This punch makes 13 mm holes in copper bar up to 12 mm thick, which takes about 108 kN, and is pulled back out by a spring. It slides in a sleeve that lands on the bar first: from the sleeve's foot upward, the sleeve has a 32 mm bore to an inner ledge at 91.5 mm, then a 29 mm hole to its top at 116.5 mm, where a ring spring with a 28 mm bore stands under a 7 mm thick cap whose underside lies at 178.5 mm and whose M10 x 25 countersunk screw enters the punch. At rest the tip should be 1.5 mm inside the sleeve, and at full depth 1 mm inside the die; 200 are needed a year.

The tip's section decides the steel: 108 kN on 133 mm² is about 810 MPa at every stroke, on an edge that must stay sharp. D2, hardened and ground, takes that.

- **Tip:** 13 mm in diameter and 26 mm long. Only 13 mm passes into bar and die, so the wider body never reaches the copper. A 4 mm fillet and a cone lead the force into the body.
- **Body:** 31.97 mm, a close running fit in the 32 mm bore. Its shoulder rests against the sleeve's ledge.
- **Shank:** 28 mm, with 0.5 mm of play all round in the 29 mm hole, so the body alone guides.
- **Top:** an M10 thread for the cap's screw.

The whole punch is 177 mm long. Its end face is ground 0.3 mm hollow, so the rim bites first. A small centre hole is meant to support the tip for turning and grinding, but as drawn it can't: it is a plain bore, 3.15 mm wide and 1.7 mm deep, and the point of a 60° centre, which needs 2.7 mm, strikes its floor first. Before the punch is made, this must become a 60° centre hole with a 1.6 mm pilot and a 3.35 mm mouth, 3 mm deep in all.

The model, in FreeCAD:

```python
"""Punch 13 mm, at rest. z points up from the die's top face; the sleeve's foot is at z = 36.5."""

import FreeCAD as App
import Part
from FreeCAD import Vector

PITCH = {3: 0.5, 4: 0.7, 5: 0.8, 6: 1, 8: 1.25, 10: 1.5, 12: 1.75, 16: 2, 24: 3, 42: 4.5}
TOOL_PLAY = 0.03
SLEEVE_Z = (36.5, 153)
STRIPPER_H = 62
SET_CAP_H = 7
PUNCH_BODY = 32
PUNCH_SHOULDER_Z = 128
PUNCH_SHANK, PUNCH_TIP_Z, PUNCH_TIP_L, PUNCH_HOLLOW, CENTRE_HOLE = 28, 38, 26, 0.3, 3.15  # the face is ground hollow
PUNCH_TOP = SLEEVE_Z[1] + STRIPPER_H
SET_CAP_SCREW = (10, 25, PUNCH_TOP + SET_CAP_H)  # ISO10642: d, length, z of the head's top


def rod(d, z0, z1):
    return Part.makeCylinder(d / 2, abs(z1 - z0), Vector(0, 0, min(z0, z1)))


def turned(corners):
    """An outline (radius, z) revolved about z."""
    points = [Vector(u, 0, v) for u, v in corners]
    face = Part.Face(Part.makePolygon(points + points[:1]))
    return face.revolve(Vector(0, 0, 0), Vector(0, 0, 1), 360)


def rounded(shape, r, z, radius):
    """The shape with its circular edge of radius r at height z filleted."""
    edges = [e for e in shape.Edges if isinstance(e.Curve, Part.Circle)
             and abs(e.Curve.Radius - r) < 1e-4 and abs(e.Curve.Center.z - z) < 1e-4]
    return shape.makeFillet(radius, edges)


def tap_drill(d, pitch):
    return round(d - pitch, 1)


def threaded(shape, d, pitch, depth, z):
    """Blind threads; the tap drill goes two pitches further."""
    shape = shape.cut(rod(d, z, z - depth))
    return shape.cut(rod(tap_drill(d, pitch), z, z - depth - 2 * pitch))


def blind(shape, screw):
    """A tapped hole that ends in the metal."""
    d, length, z = screw
    pitch = PITCH[d]
    return threaded(shape, d, pitch, length + 2 * pitch, z)


size = 13

r, shank, neck, hollow = (PUNCH_BODY - TOOL_PLAY) / 2, PUNCH_SHANK / 2, PUNCH_TIP_Z + PUNCH_TIP_L, PUNCH_TIP_Z + PUNCH_HOLLOW
punch = turned([(0, PUNCH_TIP_Z + 2), (CENTRE_HOLE / 2, PUNCH_TIP_Z + 2), (CENTRE_HOLE / 2, hollow),
                (size / 2, PUNCH_TIP_Z), (size / 2, neck), (r, neck + r - size / 2), (r, PUNCH_SHOULDER_Z - 0.5),
                (r - 0.5, PUNCH_SHOULDER_Z), (shank, PUNCH_SHOULDER_Z), (shank, PUNCH_TOP - 1),
                (shank - 0.5, PUNCH_TOP), (0, PUNCH_TOP)])
punch = rounded(punch, size / 2, neck, 4)
punch = rounded(punch, shank, PUNCH_SHOULDER_Z, 0.5)
punch = blind(punch, SET_CAP_SCREW)

result = punch
Part.show(result)
```
